In a robot's tray rack every shelf rests at both ends on a bracket, 960 a year in all, which ties it to two posts. Taking the posts' inner face and the underside of the shelf's two cross rails as datum planes, and the middle of the 145 mm deep rack as the third, the rails lie 64.6 mm to either side and are bolted down by M4 screws 14 mm from the posts, with lock nuts underneath; each post has an M4 thread 14 mm below the rails, at the same 64.6 mm. A loaded shelf weighs about 4 kg.

Two faces at right angles, one under the rails and one against the posts: that is a piece of angle bar. I saw it to 145 mm, the depth of the rack, so that one piece joins both posts and both rails and keeps them square.

The load is light, about 20 N for each bracket. Even if all of it hung 14 mm out on the flat leg, it would give 1 or 2 MPa in 3.175 mm of 6061-T6. The leg's length follows from the screws instead. With 22.2 mm legs and holes 14 mm out, the lock nut under one leg and the screw head on the other pass each other, and both can be reached with a tool.

Four plain 4.5 mm holes give the M4 screws half a millimetre of play, enough to line up the shelf before tightening. The bar is drilled and powder coated; nothing is bent or welded.

The part in CadQuery (millimetres):

```python
"""Shelf angle. x = 0 is the middle of the rack's width, and z = 0 the top of the shelf:
the posts' inner face lies at x = 216.1, and the underside of the rails at z = -15.7."""

import cadquery as cq

CLEAR = {2: 2.4, 3: 3.4, 4: 4.5, 5: 5.5, 6: 6.6, 8: 9, 10: 11}


def both(half):
    return -half, half


BAR = 15.875
RAIL = 12.7
SHELF = 3.04
ANGLE = 22.225
ANGLE_WALL = 3.175
RACK_WIDTH = 464
RACK_DEPTH = 145
RACK_INSIDE, BAR_Y = RACK_WIDTH / 2 - BAR, both((RACK_DEPTH - BAR) / 2)
UNDER_RAIL, RAIL_SCREW_X, ANGLE_SCREW = -SHELF - RAIL, RACK_INSIDE - 14, 14

angle = (
    cq.Workplane("XZ", origin=(RACK_INSIDE, 0, UNDER_RAIL))
    .polyline([
        (0, 0),
        (-ANGLE, 0),
        (-ANGLE, -ANGLE_WALL),
        (-ANGLE_WALL, -ANGLE_WALL),
        (-ANGLE_WALL, -ANGLE),
        (0, -ANGLE),
    ])
    .close()
    .extrude(RACK_DEPTH / 2, both=True)
    .copyWorkplane(cq.Workplane("XY", origin=(0, 0, UNDER_RAIL)))
    .pushPoints([(RAIL_SCREW_X, y) for y in BAR_Y])
    .hole(CLEAR[4], ANGLE_WALL + 1)
    .copyWorkplane(cq.Workplane("YZ", origin=(RACK_INSIDE, 0, 0)))
    .pushPoints([(y, UNDER_RAIL - ANGLE_SCREW) for y in BAR_Y])
    .hole(CLEAR[4], ANGLE_WALL + 1)
)

result = angle
```
